Join a stepper motor to the shaft that it turns through a vacuum chamber's floor. z=0 is the motor's face, in mm.

The motor's shaft is Ø5 and ends at z24, with a flat 2 from the axis from z9 up. The driven shaft is Ø7.96 and starts at z25, with a flat 0.5 deep up to z34. Above it, at z36, is a ball bearing whose inner ring is Ø10.56 outside. The coupling must bear on that ring only, to keep the shaft from rising. A mount with a Ø22.05 bore surrounds the coupling, and centres the motor on the bearing's housing.

At z18 a proximity sensor looks inward from radius 10.6 and needs a steel target 0.6 away. Two Ø3 stop pins at the same level reach in to radius 8.4, and the target must run against them. Tools enter radially at z18 on the sensor's side, and at z30 on the opposite side.

Peak torque is 0.42 N m. Three per machine, 90 a year.

The two shafts have different diameters and nearly meet, so a rigid sleeve with a stepped bore will do, provided that both bores share one axis. I turn it from 6061 and cut both in one chucking.

It is Ø16 and 23 mm long, from z13 to z36. The stop pins end at radius 8.4, which leaves 0.4 mm to the sleeve. The top 1 mm is turned down to Ø10.5, so it touches the bearing's inner ring and not the outer one.

Each shaft has an M4 set screw on its flat. They point opposite ways, because that is where a key can reach them.

The lower screw also does the sensing. An M4 x 8 on the motor's flat ends at radius 10, so it stands 2 mm out of the sleeve and passes the sensor at 0.6 mm. The same screw meets the stop pins. At 0.42 N m and a radius of 9.2 mm that is 46 N, which a steel M4 bears easily.

The part in OpenSCAD (millimetres):

```openscad
// Shaft coupling; z = 0 is its lower end, 13 above the motor's face. Its nose bears on the ball bearing's inner ring; the lower set screw stands proud as the sensor's target

$fn = 96;

POST_D = 8;
COUPLING_D = 16;
COUPLING_L = 23;
COUPLING_SCREWS = [5, 17];
RIGHT = 90;
LEFT = -90;
eps = 0.01;

module drill(d, depth, at = [0, 0, 0], tilt = 0) {
    translate(at)
        rotate([0, tilt, 0])
            cylinder(d = d, h = depth);
}

module coupling() {
    difference() {
        union() {
            cylinder(d = COUPLING_D, h = COUPLING_L - 1);
            cylinder(d = 10.5, h = COUPLING_L);
        }
        drill(5, COUPLING_L, [0, 0, -eps]);
        drill(POST_D, COUPLING_L / 2 + eps, [0, 0, COUPLING_L / 2]);
        drill(4, COUPLING_D, [0, 0, COUPLING_SCREWS[0]], RIGHT);
        drill(4, COUPLING_D, [0, 0, COUPLING_SCREWS[1]], LEFT);
    }
}

coupling();
```
